Please design the middle section of a small servo's case. It joins two covers of 40.5 x 20 mm outline, takes the motor's heat (about 2 W) outward and shows on the outside.

Datum: the lower joint face, with the output axis at x = 0 and the case from x = -10 to 30.5.
- The upper cover's face lies at 22.7 mm. A gear deck, 37.6 x 17.1 mm and 5.2 mm high, hangs below it and must be clamped by it.
- The motor, 17 mm across, hangs from the deck at x = 20.45 and reaches past the lower face.
- A circuit board, 17.1 mm wide, enters from below; its top lies at 4.7 mm and needs 0.2 mm of float.
- Four 2 mm screws run through at x = -7.6 and 28.1, y = ±7.6.
- At each joint a 0.85 mm rubber cord closes to 0.65 mm, backed on the inside by a 37.6 x 17.1 mm lip.

It works outdoors. We need 50,000 a year.

Motor, screws and walls all run in one direction, so the part can be a length of extruded 6063-T6, which also conducts the motor's heat. The section has 1.3 mm outer walls, a 17.1 mm motor pocket with a 1.2 mm wall, and four open screw ports, whose slits spare the die fully enclosed slender cores.

The pocket is bored to size, and the rebates and steps are milled from the two ends. A rebate 4.9 mm deep from below leaves a ledge over the board with its 0.2 mm float. One of 5.15 mm from above carries the deck. The case is 22.65 mm high, so the 5.2 mm deck stands 0.05 mm proud and the upper cover clamps it.

Each end also has a step for the rubber cord, 0.65 mm deep below and 0.6 mm above, where the 0.05 mm gap makes up the rest. A 0.4 mm land outside keeps the cord in. Rebates and pocket have 0.3 mm lead-ins for hand assembly. Anodising protects the surface outdoors.

The part in build123d (millimetres):

```python
"""Middle case."""

from collections import namedtuple
from build123d import *

body_l, body_w, corner_r = 40.5, 20, 0.6
near_x = -10  # the cable end
far_x, centre_x = near_x + body_l, near_x + body_l / 2
tray_h = 5.7
band_h = 22.7
nip = 0.05  # the deck stands so much proud of the middle case, so that the gear cover clamps it
sleeve_h = band_h - nip
wall = 1.3
room_l, room_w = body_l - 2 * wall, body_w - 2 * wall
screw_in = 2.4
screw_spots = [(x, y) for x in (near_x + screw_in, far_x - screw_in) for y in (screw_in - body_w / 2, body_w / 2 - screw_in)]
room_r = screw_in - wall
Gear = namedtuple("Gear", "module teeth shift backlash pressure_angle", defaults=(0.02, 20))
shift = 0.35
motor_pinion, first_wheel = Gear(0.3, 10, 0.42, 0), Gear(0.3, 53, -0.42, 0.05)
third_pinion, output_wheel = Gear(0.4, 13, shift), Gear(0.4, 42, -shift, 0.03)


def centres(pinion, wheel):
    return pinion.module * (pinion.teeth + wheel.teeth) / 2


middle_x = centres(third_pinion, output_wheel)
motor_x = middle_x + centres(motor_pinion, first_wheel)
lead_in = 0.3
deck_z = -5.2
seal_land = 0.4
seal_depth = 0.65
pocket_d, pocket_wall, lug_r, lug_slit = 17.1, 1.2, 2.2, 1.2
board_z = 9.4
board_t = 1
board_float = 0.2
HANGING = (Align.CENTER, Align.CENTER, Align.MAX)


def level(z):
    return Plane.XY.offset(z)


def plan(length, width, radius):
    """A rounded rectangle about the middle of the case."""
    with BuildSketch(mode=Mode.PRIVATE) as outline:
        with Locations((centre_x, 0)):
            RectangleRounded(length, width, radius)
    return outline.sketch


def sleeve_section(pocket=pocket_d):
    """The middle case's extruded section: motor pocket and four open screw ports, whose lugs carry the deck"""
    with BuildSketch(mode=Mode.PRIVATE) as section:
        add(plan(room_l + wall, room_w + wall, room_r))
        with BuildSketch(mode=Mode.INTERSECT):
            with Locations((motor_x, 0)):
                Circle(pocket_d / 2 + pocket_wall)
                Rectangle(body_l, body_w, align=(Align.MIN, Align.CENTER))
            with Locations(*screw_spots[:2]):
                Circle(lug_r)
        add(plan(body_l, body_w, corner_r) - plan(room_l, room_w, room_r))
        fillet(section.vertices().filter_by(lambda v: 0 < v.X < motor_x), 0.8)
        with Locations((motor_x, 0)):
            Circle(pocket / 2, mode=Mode.SUBTRACT)
        for spot, angle in zip(screw_spots, (45, -45, 135, -135)):
            with Locations(Location(spot, angle)):
                Circle(room_r, mode=Mode.SUBTRACT)
                Rectangle(lug_r + 1, lug_slit, align=(Align.MIN, Align.CENTER), mode=Mode.SUBTRACT)
    return section.sketch


def seal_step():
    return plan(body_l - 2 * seal_land, body_w - 2 * seal_land, screw_in - seal_land)


board_rebate, deck_rebate = board_z + board_t + board_float - tray_h, -deck_z - nip

with BuildPart() as case:
    extrude(sleeve_section(), amount=sleeve_h)
    # At each end a step for the seal, and a rebate with a lead-in: for the board below, for the deck above
    for z, way, step, depth in ((0, 1, seal_depth, board_rebate), (sleeve_h, -1, seal_depth - nip, deck_rebate)):
        with BuildSketch(level(z)):
            add(seal_step())
        extrude(amount=way * step, mode=Mode.SUBTRACT)
        with BuildSketch(level(z)):
            add(plan(room_l, room_w, room_r))
        extrude(amount=way * depth, mode=Mode.SUBTRACT)
        ledge = case.faces().filter_by(Axis.Z).filter_by(lambda f: abs(f.center().Z - z - way * step) < 0.01)[0]
        chamfer(ledge.inner_wires()[0].edges(), lead_in)
    # Lead-in of the motor pocket, which runs out in the rebate's walls
    with BuildPart(mode=Mode.SUBTRACT):
        extrude(plan(room_l, room_w, room_r), amount=sleeve_h)
        with Locations((motor_x, 0, sleeve_h - deck_rebate)):
            Cone(pocket_d / 2 - lead_in, pocket_d / 2 + lead_in, 2 * lead_in, align=HANGING, mode=Mode.INTERSECT)

result = case.part
```
